- Job: the non-turning CF40 port of an ultra-high-vacuum tee. 1,500 a year.
- Datum: the flange's face and axis.
- Mating flange: meets the face metal to metal, with six M6 or 1/4-28 bolts on a 58.7 mm circle, 50 kN in all.
- Gasket: copper, 48.15 × 37 × 2 mm, half its thickness in each flange. The standard asks for a 48.3 mm recess wall and a knife tip on 41.9 mm, 0.65 mm deep, with a 20° outer flank.
- Tube: 304L, 38.1 × 1.65 mm, coming from behind and ending 5.3 mm behind the face. The joint carries 17.7 N·m of bending.
- Room: 70 mm diameter, 13 mm thick.
- Helium sprayed outside must reach the closed seal.
- No trapped gas on the vacuum side; repeated bakes at 450 °C.
- Our lathes have no face-grooving tools.

The edge must survive baking and the piece must weld to 304L, so I choose 316LN, turned from bar to 69.5 × 12.7 mm. The mill adds six 6.7 mm holes.

The sealing flank lies inside the recess wall, where our lathe tools can't reach. I rough it on the mill, then grind face, wall and flank in one chucking, which also keeps them true to each other. The 0.3 mm root radius suits the wheel and lies below the gasket.

Two face grooves, 1.3 mm deep, pass under the gasket's 1.0 mm and let helium in. They sit midway between holes.

A 38.3 mm socket takes the tube. Ahead of it the bore narrows from 36.2 to 34.8 mm over 1.8 mm, a lip to fuse to the tube end from inside. The socket gap then opens to air and traps nothing. With a 1 mm throat, 17.7 N·m gives about 18 MPa. The rim has small chamfers and a shallow groove.

CAD program (CadQuery, mm):

```python
"""Fixed flange."""

from math import radians, tan
import cadquery as cq

TUBE_D = 38.1
TUBE_WALL = 1.65
FLANGE_D = 69.5
FLANGE_T = 12.7
BOLT_CIRCLE = 58.7
BOLT_COUNT = 6
BOLT_HOLE_D = 6.7  # clears M6 and 1/4-28
HOLE_CHAMFER = 0.25
RIM_CHAMFER = 0.6
RIM_GROOVE_W = 0.8
RIM_GROOVE_DEPTH = 0.2
LEAK_GROOVE_W = 1
LEAK_GROOVE_DEPTH = 1.3  # passes under the gasket, which lies 1 deep
RECESS_D = 48.3
KNIFE_D = 41.9
KNIFE_DEPTH = 0.65
KNIFE_ANGLE = 20
FLOOR_DEPTH = 1.2
LIP_D = 36.2
RECESS_CHAMFER = 0.2
ROOT_R = 0.3  # between flank and wall of the fixed flange, below the gasket
SOCKET_D = 38.3  # takes 1.5 inch tube
TUBE_SETBACK = 5.3
WELD_LIP = 1.8  # the cone in the bore that is fused to the tube's end
EDGE_BREAK = 0.3
CORNER_R = 0.2
TUBE_BORE = TUBE_D - 2 * TUBE_WALL
FIRST_HOLE = 180 / BOLT_COUNT  # the leak grooves lie midway between holes
ROOT_DEPTH = KNIFE_DEPTH + (RECESS_D - KNIFE_D) / 2 * tan(radians(KNIFE_ANGLE))
THROAT_PROFILE = [(TUBE_BORE / 2, -TUBE_SETBACK), (LIP_D / 2, WELD_LIP - TUBE_SETBACK), (LIP_D / 2, -FLOOR_DEPTH),
                  (KNIFE_D / 2, -FLOOR_DEPTH)]
SEAL_PROFILE = [(KNIFE_D / 2, -KNIFE_DEPTH), (RECESS_D / 2, -ROOT_DEPTH), (RECESS_D / 2, -RECESS_CHAMFER),
                (RECESS_D / 2 + RECESS_CHAMFER, 0)]


def bolt_disc():
    """The disc with its rim, bolt holes and leak grooves. The face lies at z = 0."""
    rim_groove = (
        cq.Workplane("XZ")
        .moveTo(FLANGE_D / 2, -FLANGE_T / 2)
        .rect(2 * RIM_GROOVE_DEPTH, RIM_GROOVE_W)
        .revolve(360, (0, 0, 0), (0, 1, 0))
    )
    leak_grooves = (
        cq.Workplane("XY")
        .rect(FLANGE_D + 2, LEAK_GROOVE_W)  # runs out past the rim
        .extrude(-LEAK_GROOVE_DEPTH)
        .cut(cq.Workplane("XY").circle(RECESS_D / 2 - ROOT_R).extrude(-LEAK_GROOVE_DEPTH))
    )
    return (
        cq.Workplane("XY")
        .circle(FLANGE_D / 2)
        .extrude(-FLANGE_T)
        .edges("%CIRCLE")
        .chamfer(RIM_CHAMFER)
        .cut(rim_groove)
        .workplane(origin=(0, 0, 0))
        .polarArray(BOLT_CIRCLE / 2, FIRST_HOLE, 360, BOLT_COUNT)
        .circle(BOLT_HOLE_D / 2)
        .cutBlind(-FLANGE_T)
        .edges(cq.selectors.RadiusNthSelector(0))
        .chamfer(HOLE_CHAMFER)
        .cut(leak_grooves)
    ) if False else (
        cq.Workplane("XY")
        .circle(FLANGE_D / 2)
        .extrude(-FLANGE_T)
        .edges("%CIRCLE")
        .chamfer(RIM_CHAMFER)
        .cut(rim_groove)
        .cut(
            cq.Workplane("XY")
            .polarArray(BOLT_CIRCLE / 2, FIRST_HOLE, 360, BOLT_COUNT)
            .circle(BOLT_HOLE_D / 2)
            .extrude(-FLANGE_T)
        )
        .edges(cq.selectors.RadiusNthSelector(0))
        .chamfer(HOLE_CHAMFER)
        .cut(leak_grooves)
    )


def seal_and_socket(back, root_r):
    """The room that is cut out of a knife-edge piece whose back lies so far behind the face."""
    section = (
        cq.Sketch()
        .polygon([(0, 0), (0, -back), (SOCKET_D / 2 + EDGE_BREAK, -back), (SOCKET_D / 2, EDGE_BREAK - back),
                  (SOCKET_D / 2, -TUBE_SETBACK), *THROAT_PROFILE, *SEAL_PROFILE, (0, 0)])
        .vertices(cq.selectors.NearestToPointSelector((SOCKET_D / 2, -TUBE_SETBACK, 0)))
        .fillet(CORNER_R)
        .reset()
        .vertices(cq.selectors.NearestToPointSelector((RECESS_D / 2, -ROOT_DEPTH, 0)))
        .fillet(root_r)
        .reset()
    )
    return cq.Workplane("XZ").placeSketch(section).revolve(360, (0, 0, 0), (0, 1, 0))


result = bolt_disc().cut(seal_and_socket(FLANGE_T, ROOT_R))
```
